This tray carries a whole benchtop tube robot; 150 a year, for dry laboratories. With x from its middle, y from its rear face and z from the bench (floor underside at 22), the floor holds, at (x;y): feet M4 (±342;29/491), rail bearers M4 (±333;80/200/320/440), supports M5 (±306;14/506), deck posts M4 (±202.5;222.5/415.5), camera M4 (-32.5;108/128), motor M4 (47;466/502), converter M4 (76/164;385), controller M3 (-145/-70/5;245/335), earth M4 (170;175), sensor M2.5 (-306.5/-288.5;68) and cables M3 (-266.5;292), (-258;264/278). The rear wall holds, at (x;z), a fan-cooled supply 150 x 86 x 140 cornered at (48;26), screws (54;42/106), (192;106), (168;32), a 22 x 30 snap-in switch (231;63), and two plates, M3 (-89/-30;40/92) and (-237/-110;60/97), the second with a 3.4 pilot hole (-190.5;109.5) that goes through the wall too; a 730 x 520 deck lies at z = 131, moving plates pass its rim at x = ±356, and end stops push the supports with 400 N along y.

The shell must be stiff, closed and dressed on the outside, with many fixings and no tooling. I fold it from 2 mm 5052 sheet, laser-cut with all its holes, weld and dress the four corners, and powder-coat it. The coat insulates, so the floor's upper face is masked round the earth stud and under the four deck posts: the stud earths the shell, and the posts bond the deck's frame to it. The thickness also suits the snap-in switch.

The outline follows the deck, 730 x 520, and the walls end at its underside. Only the side walls get lips. They turn in 7 mm, to x = ±358, which stiffens their edges and leaves 2 mm to the moving plates.

Bearers, supports and deck posts have threads of their own, so the floor has clearance holes there and the screws come from below. Camera, motor, converter, feet, sensor and cables get holes for clinch nuts, and the controller for pressed standoffs.

The rear wall has one window for the supply's fan and inlet, one for the switch and one for each plate. In front of the supply, 24 floor slots of 50 x 4 let in air for its fan.

The part in CadQuery (millimetres):

```python
"""Base shell. A tray whose four corners are welded and dressed."""

import cadquery as cq

SIDES = (-1, 1)
CLEAR = {2: 2.4, 2.5: 2.9, 3: 3.4, 4: 4.5, 5: 5.5}
CLINCH_HOLE, STANDOFF_HOLE = {2.5: 4.2, 3: 4.2, 4: 5.4}, 4.2
WIDTH = 730
DEPTH = 520
FOOT_H = 22
WALL = 2
RIM = 131
LIP = 7
WELD_GAP = 0.1
FLOOR = FOOT_H + WALL
FEET = [(s * 342, DEPTH / 2 + t * 231) for s in SIDES for t in SIDES]
SUPPLY_X = 48
SUPPLY_Z = 26
SUPPLY_W = 150
SUPPLY_SCREWS = [(SUPPLY_X + x, SUPPLY_Z + z) for x, z in ((6, 16), (6, 80), (144, 80), (120, 6))]  # ATX
SUPPLY_WINDOW = [(58, 35), (132, 35), (138, 39), (184, 39), (188, 43), (188, 101), (183, 110), (66, 110), (58, 102)]
SWITCH_AT, SWITCH_W, SWITCH_H = (231, 63), 22, 30
BLANK_WINDOW = (-165, 78, 60, 46)
BLANK_PILOT = (-190.5, 109.5)
BLANK_SCREWS = [(x, z) for x in (-237, -110) for z in (60, 97)]
PORT_WINDOW = (-58, 65.5, 57, 41)
PORT_SCREWS = [(x, z) for x in (-89, -30) for z in (40, 92)]
EARTH_AT = (170, 175)
CONVERTER_AT = (120, 385)
CONVERTER_EARS = (-44, 44)
CONVERTER_FOOT = [(CONVERTER_AT[0] + x, CONVERTER_AT[1]) for x in CONVERTER_EARS]
RIBBON_X = -258
RIBBON_CLIP_Y = 292
CLAMP_EAR = 8.5
CONTROLLER_AT, CONTROLLER_L, CONTROLLER_W = (-70, 290), 160, 100
CONTROLLER_HOLES = [(x * (CONTROLLER_L / 2 - 5), y * (CONTROLLER_W / 2 - 5)) for x in (-1, 0, 1) for y in SIDES]
COLUMN_PITCH, ROW_PITCH, FIRST_ROW = 135, 96.5, 174.25
ROWS = [FIRST_ROW + i * ROW_PITCH for i in range(4)]
RAILS = [(i - 2.5) * COLUMN_PITCH for i in range(6)]
RAIL_Y = sum(ROWS) / 4
READER_Y = 118
POSTS = [(x, RAIL_Y + s * ROW_PITCH) for x in (RAILS[1], RAILS[4]) for s in SIDES]
CAMERA = 29
CAMERA_FOOT = [(-CAMERA / 2 - 18, READER_Y + s * 10) for s in SIDES]
REAR_Y = 14
FRONT_Y = DEPTH - 14
BEARER_X = 329
BEARER_T = 8
BEARER_FEET = (-180, -60, 60, 180)
BEARER_SCREWS = [(s * (BEARER_X + BEARER_T / 2), DEPTH / 2 + y) for s in SIDES for y in BEARER_FEET]
SUPPORT_HOLE = -23
SUPPORT_SCREWS = [(s * (BEARER_X + SUPPORT_HOLE), y) for s in SIDES for y in (REAR_Y, FRONT_Y)]
CROSS_Y = 484
Y_MOTOR_X = 25
Y_MOTOR_FOOT = [(Y_MOTOR_X + 22, CROSS_Y + s * 18) for s in SIDES]
ARM_Y = 71
Y_FLAG_X = 297.5
SENSOR_HOLES = (-9, 9)
Y_SENSOR_Y = ARM_Y - 3
CHAIN_HOLES = (8, 22)
CHAIN_FIXED = (RIBBON_X, 256)
CHAIN_NUTS = [(RIBBON_X, CHAIN_FIXED[1] + y) for y in CHAIN_HOLES]


def slab(xs, ys, zs):
    """A box between two faces on each axis."""
    (x0, x1), (y0, y1), (z0, z1) = xs, ys, zs
    return cq.Workplane("XY", origin=(x0, y0, z0)).box(x1 - x0, y1 - y0, z1 - z0, centered=False)


def folded(outside, inside, bends):
    """A sheet bent at the selected edges, with an inside radius of one thickness."""
    return outside.edges(bends).fillet(2 * WALL).cut(inside.edges(bends).fillet(WALL))


half, zone = WIDTH / 2, 2 * WALL + 1  # a bend and its relief

xs = (-half + zone, half - zone)
shell = folded(
    slab(xs, (0, DEPTH), (FOOT_H, RIM)),
    slab(xs, (WALL, DEPTH - WALL), (FLOOR, RIM)),
    "|X and <Z",
)

ys = (zone, DEPTH - zone)
trough = folded(
    slab((-half, half), ys, (FOOT_H, FOOT_H + zone)),
    slab((-half + WALL, half - WALL), ys, (FLOOR, FOOT_H + zone)),
    "|Y and <Z",
)
shell = shell.union(trough)

for ys in ((0, WALL), (DEPTH - WALL, DEPTH)):  # the end walls close the corners
    shell = shell.union(slab((-half, half), ys, (FOOT_H + zone, RIM)))

ys = (WALL + WELD_GAP, DEPTH - WALL - WELD_GAP)
side = folded(
    slab((-half, -half + LIP), ys, (FOOT_H + zone, RIM)),
    slab((-half + WALL, -half + LIP), ys, (FOOT_H + zone, RIM - WALL)),
    "|Y and >Z and <X",
)
shell = shell.union(side).union(side.mirror("YZ"))

# Rear wall, drawn in x and z
rear = cq.Workplane("XZ", origin=(0, WALL, 0))
shell = shell.cut(rear.polyline(SUPPLY_WINDOW).close().extrude(WALL).edges("|Y").fillet(2))
for x, z, w, h in (BLANK_WINDOW, PORT_WINDOW):
    shell = shell.cut(rear.pushPoints([(x, z)]).rect(w, h).extrude(WALL).edges("|Y").fillet(1.5))
shell = (
    shell.copyWorkplane(rear)
    .pushPoints([SWITCH_AT]).rect(SWITCH_W, SWITCH_H).cutBlind(WALL)
    .pushPoints(SUPPLY_SCREWS).circle(4 / 2).cutBlind(WALL)
    .pushPoints([*BLANK_SCREWS, *PORT_SCREWS, BLANK_PILOT]).circle(CLEAR[3] / 2).cutBlind(WALL)
)

# Floor
controller_holes = [(CONTROLLER_AT[0] + x, CONTROLLER_AT[1] + y) for x, y in CONTROLLER_HOLES]
sensor_holes = [(-Y_FLAG_X + x, Y_SENSOR_Y) for x in SENSOR_HOLES]
shell = (
    shell.copyWorkplane(cq.Workplane("XY", origin=(0, 0, FOOT_H)))
    .pushPoints(SUPPORT_SCREWS).circle(CLEAR[5] / 2).cutBlind(WALL)
    .pushPoints(POSTS + BEARER_SCREWS).circle(CLEAR[4] / 2).cutBlind(WALL)
    .pushPoints(CAMERA_FOOT + Y_MOTOR_FOOT + CONVERTER_FOOT + FEET).circle(CLINCH_HOLE[4] / 2).cutBlind(WALL)
    .pushPoints(controller_holes).circle(STANDOFF_HOLE / 2).cutBlind(WALL)
    .pushPoints([EARTH_AT]).circle(4 / 2).cutBlind(WALL)
    .pushPoints(sensor_holes).circle(CLINCH_HOLE[2.5] / 2).cutBlind(WALL)
    .pushPoints([(RIBBON_X - CLAMP_EAR, RIBBON_CLIP_Y), *CHAIN_NUTS]).circle(CLINCH_HOLE[3] / 2).cutBlind(WALL)
)

# air inlet for the supply's fan
inlet = (
    cq.Workplane("XY", origin=(SUPPLY_X + SUPPLY_W / 2, 270, FOOT_H))
    .rarray(9, 60, 12, 2)
    .slot2D(50, 4, 90)
    .extrude(WALL)
)
result = shell.cut(inlet)
```
